A stepper motor's two ball bearings must run without end play. This ring, adjusted by hand from the front, presses on the front bearing and then stays put. All positions are on the motor's axis, measured from the mounting face.

- Motor cap: M14 × 0.5 internal thread, from 2 mm ahead of the face to 1.9 mm behind it.
- Bearing: front face 2.5 mm behind the mounting face, outer ring 13 mm across. Its inner ring, 8.2 mm across, turns and must not be touched.
- A lead screw, 4.76 mm across, turns through the middle. It enters a 6 mm shaft whose nose is 1.5 mm behind the mounting face.
- The ring may not stand out past the cap's front, 2 mm ahead of the mounting face.
- Load: 20 N of preload plus 56 N of thrust.
- Fine adjustment with a spanner, at about 0.04 N m.
- Yearly need: 600.

It is a small round part with a fine thread, so it is turned and threaded from 303 stainless bar, faced in soft jaws and slotted on the mill.

From front to bearing it measures 4.2 mm, which puts its face 0.3 mm inside the cap's front. The M14 × 0.5 part is 2.7 mm long; between its chamfers 1.8 mm has the full thread, over three pitches, ample for 76 N. Behind it a plain nose, 12.8 mm across, reaches the bearing.

The nose is recessed to 10.8 mm, so only an annulus 1 mm wide touches, on the outer ring. The recess also gives the turning inner ring and the shaft's nose their room. A 2.5 mm web remains in front, with a 7.5 mm bore that clears the screw by 1.4 mm all round.

A slot, 1.5 mm wide and 1 mm deep, crosses the front face. The bore splits it into two notches for a pin or blade spanner. Tightened to only 0.04 N m, the ring could creep loose as the motor vibrates, so it goes in with a little removable thread lock on the M14 × 0.5, kept off the nose and the bearing, and is adjusted before that sets.

The part in CadQuery (millimetres):

```python
"""Preload ring. Its front face is at z = 0, 1.7 ahead of the motor's mounting face, and z points toward the bearing."""

import cadquery as cq

LEAD_IN = 0.3
RING_D = 14
RING_BORE = 7.5
RING_FACE_D = 12.8
RING_Z, RING_SLOT, RING_SLOT_DEPTH = -1.7, 1.5, 1
RING_THREAD_L, RING_NOSE_D, RING_RECESS_D, RING_WEB = 2.7, 12.8, 10.8, 2.5
BEARINGS_Z = (2.5, 24.5)
RING_L = BEARINGS_Z[0] - RING_Z


def turned(points):
    """A body of revolution about z, from its (radius, z) corners."""
    return cq.Workplane("XZ").polyline(points).close().revolve(360, (0, 0, 0), (0, 1, 0))


# It holds both bearings against the rear cap with about 20 N and no end play, so each takes the thrust of one direction.
major, nose, bore, recess = RING_D / 2, RING_NOSE_D / 2, RING_BORE / 2, RING_RECESS_D / 2
edge = major - RING_FACE_D / 2
ring = turned([(bore, 0), (RING_FACE_D / 2, 0), (major, edge), (major, RING_THREAD_L - LEAD_IN), (major - LEAD_IN, RING_THREAD_L), (nose, RING_THREAD_L),
               (nose, RING_L), (recess, RING_L), (recess, RING_WEB), (bore, RING_WEB)])
ring = ring.cut(cq.Workplane("XY").box(RING_D + 1, RING_SLOT, RING_SLOT_DEPTH, centered=(True, True, False)))  # for the spanner

result = ring
```
